Design a spring that pushes two plier handles apart, and give its shape as fitted at the reference opening. From there the handles open 16° more and close 19°.

Datum: the pivot axis, with heights from the levers' middle plane. At the pivot stands a 9 mm post, from 3.1 to 10.6 mm high, under a 12 mm head. Each handle carries a stud 71.5 mm from the pivot, and the two are 47° apart at the reference opening. Their necks are 5.5 mm thick and run from 3.1 to 5.5 mm high, under 8 mm heads.

Fully open, at least 150 N·mm must remain, to hold the tool open in any position. Shut, the hand, 156 mm out, should feel no more than 10 N. The spring also has to pull a pin, 60 mm out, back from gripping rubber, so more force is welcome within that limit. It is exposed to dirt. 20,000 a year.

A torsion spring round the post needs no extra parts: the studs hold its eyes and the heads keep it on. It has 2.4 turns of 2 mm spring wire at 5.8 mm mean radius. The coils are 9.6 mm inside and still clear the 9 mm post when wound up.

With a third of each leg counted, the rate is 206,000 × 0.785 / 133 = 1,220 N·mm per radian, or 21 per degree. The spring is wound 26° at the reference opening. That leaves 10° and 210 N·mm when open, and 45° and 955 N·mm when shut: 6 N at the hand and 16 N at the pin. Whether that frees the pin from old rubber is to be tested. The wire then sees 955 / 0.785 = 1,220 MPa, so there is little room for more preload.

The lower leg leaves the bottom coil level. The upper one starts at the top coil, so a 45° kink brings it down to its stud. A wire former makes the whole shape.

The model, in CadQuery:

```python
"""Return spring."""

from math import acos, cos, degrees, radians, sin
import cadquery as cq

PLATE = 3
NECK_PLAY = 0.2
MIDDLE = 18.3  # direction of the line between the handles
STUD_RADIUS, SPREAD = 71.5, 23.5  # a stud's place, from that line
SHEET = 1.5
NECK_HALF = (PLATE + NECK_PLAY) / 2 + SHEET
STUD_NECK_H = 2.4
WIRE = 2
COIL_R, COIL_PITCH, FULL_TURNS = 5.8, 2.1, 2
EYE_R, EYE_WRAP = 3.9, 280  # under the heads of the studs
KINK_AT, KINK_ANGLE, KINK_R = 8, 45, 4
BOW_R = 450  # of the lower leg


def polar(radius, angle):
    return cq.Vector(radius * cos(radians(angle)), radius * sin(radians(angle)), 0)


def angle_between(a, b, opposite):
    """An angle of a triangle, from its sides."""
    return degrees(acos((a * a + b * b - opposite * opposite) / (2 * a * b)))


def center_arc(center, radius, start, size):
    """An arc in the levers' plane, from its start angle through its size."""
    return cq.Edge.makeThreePointArc(
        center + polar(radius, start),
        center + polar(radius, start + size / 2),
        center + polar(radius, start + size),
    )


BOW = angle_between(BOW_R - COIL_R, BOW_R - EYE_R, STUD_RADIUS)
COIL_START = MIDDLE - SPREAD - 180 + angle_between(BOW_R - COIL_R, STUD_RADIUS, BOW_R - EYE_R)
COIL_END = MIDDLE + SPREAD + degrees(acos((COIL_R - EYE_R) / STUD_RADIUS))
COIL_WRAP = 360 * FULL_TURNS + (COIL_START - COIL_END) % 360
COIL_RISE = COIL_PITCH * COIL_WRAP / 360
KINK_DROP = KINK_R * (1 - cos(radians(KINK_ANGLE)))
KINK_REACH = KINK_R * sin(radians(KINK_ANGLE))
KINK_RUN = (COIL_RISE - 2 * KINK_DROP) / sin(radians(KINK_ANGLE))
LONG_RUN = (STUD_RADIUS * sin(radians(COIL_END - MIDDLE - SPREAD)) - KINK_AT
            - 2 * KINK_REACH - KINK_RUN * cos(radians(KINK_ANGLE)))


def spring_path():
    level = cq.Vector(0, 0, NECK_HALF + STUD_NECK_H / 2)
    upper_leg = (
        cq.Workplane(cq.Plane(
            origin=level + polar(COIL_R, COIL_END) + cq.Vector(0, 0, COIL_RISE),
            xDir=polar(1, COIL_END - 90),
            normal=polar(-1, COIL_END),
        ))
        .hLine(KINK_AT)
        .tangentArcPoint((KINK_REACH, -KINK_DROP), relative=True)
        .polarLine(KINK_RUN, -KINK_ANGLE)
        .tangentArcPoint((KINK_REACH, -KINK_DROP), relative=True)
        .hLine(LONG_RUN)
        .wire()
        .val()
    )
    lower_eye = center_arc(level + polar(STUD_RADIUS, MIDDLE - SPREAD), EYE_R, COIL_START + BOW + EYE_WRAP, -EYE_WRAP)
    lower_leg = center_arc(level + polar(COIL_R - BOW_R, COIL_START), BOW_R, COIL_START + BOW, -BOW)
    coil = cq.Wire.makeHelix(COIL_PITCH, COIL_RISE, COIL_R, center=level, lefthand=True).rotate(
        cq.Vector(0, 0, 0), cq.Vector(0, 0, 1), COIL_START
    )
    upper_eye = center_arc(level + polar(STUD_RADIUS, MIDDLE + SPREAD), EYE_R, COIL_END, -EYE_WRAP)
    return cq.Wire.assembleEdges([lower_eye, lower_leg, *coil.Edges(), *upper_leg.Edges(), upper_eye])


path = spring_path()
result = (
    cq.Workplane(cq.Plane(origin=path.startPoint(), normal=path.tangentAt(0)))
    .circle(WIRE / 2)
    .sweep(path, isFrenet=True, transition="transformed")
)
```
